Seal wanted for the cover on top of a robot's turret, in a booth full of paint solvent. The turret holds air at up to 0.04 MPa.

Origin on the swing axis, x forward. Both faces are machined flat:
- outer edge of the land: radius 126 mm, cut off by a straight edge at x = 84, with 28 mm corners;
- turret's opening: radius 110 mm, cut off at x = 68, with 12 mm corners;
- cover's opening: two overlapping circles, radius 89 mm about (-13, 0) and radius 61 mm about (-56, 0);
- M5 screws at (75, ±55), and on a radius of 118 mm at 85°, 148°, 212° and 275° from forward.

The cover's flange is cast aluminium, 8 mm thick. It comes off whenever the motor below needs work, and one fitter puts it back from above. Yearly need: 200.

With only six screws, the widest gap between two of them is 2 × 118 × sin 32° = 125 mm. The seal must still press on the land halfway between, where the flange can lift a little. A soft, fairly thick flat gasket forgives that better than a hard thin one: 1.5 mm of fluororubber at 60 Shore A, squeezed to 1.2 mm.

It covers the turret's full 16 mm land. The cover's opening reaches further out at the front and the rear, to x = 76 and x = -117, so the cover presses on only 84 - 76 = 8 mm of rubber there and 126 - 117 = 9 mm. The rear spot lies halfway along the widest gap. At each 5.5 mm hole at least 4 mm of rubber remains toward the opening, so no leak path leads to a screw. The straight front edge means that it fits only one way round, and the screws keep it in place as the cover goes on.

Air lifts the cover with 0.04 MPa × 337 cm² = 1.35 kN, or 225 N a screw. The long gaps are where I would look first in the leak test, beginning with the rear one. The ring is knife-cut from sheet on a flatbed cutter, not by laser: burnt fluororubber gives off poisonous hydrogen fluoride.

The model, in OpenSCAD:

```openscad
// Swing dome gasket.

$fn = 96;

GASKET_SHEET = 1.5;
M5_CLEAR = 5.5;
TURRET_R = 128;
DOME_FLAT = 84;
DOME_RIM = 16;

function polar(r, angle) = [r * cos(angle), r * sin(angle)];

DOME_TAPS = [[75, -55], [75, 55], for (a = [85, 148, 212, 275]) polar(118, a)];

// A circle with a flat toward +x.
module dee(r, flat, corner) {
    offset(r = corner, $fn = 360)
        difference() {
            circle(r - corner, $fn = 360);
            translate([flat - corner, -r]) square(2 * r);
        }
}

module dome_outline(inset = 0) {
    dee(TURRET_R - 2 - inset, DOME_FLAT - inset, 28 - inset);
}

linear_extrude(GASKET_SHEET)
    difference() {
        dome_outline();
        dome_outline(DOME_RIM);
        for (at = DOME_TAPS)
            translate(at) circle(d = M5_CLEAR);
    }
```
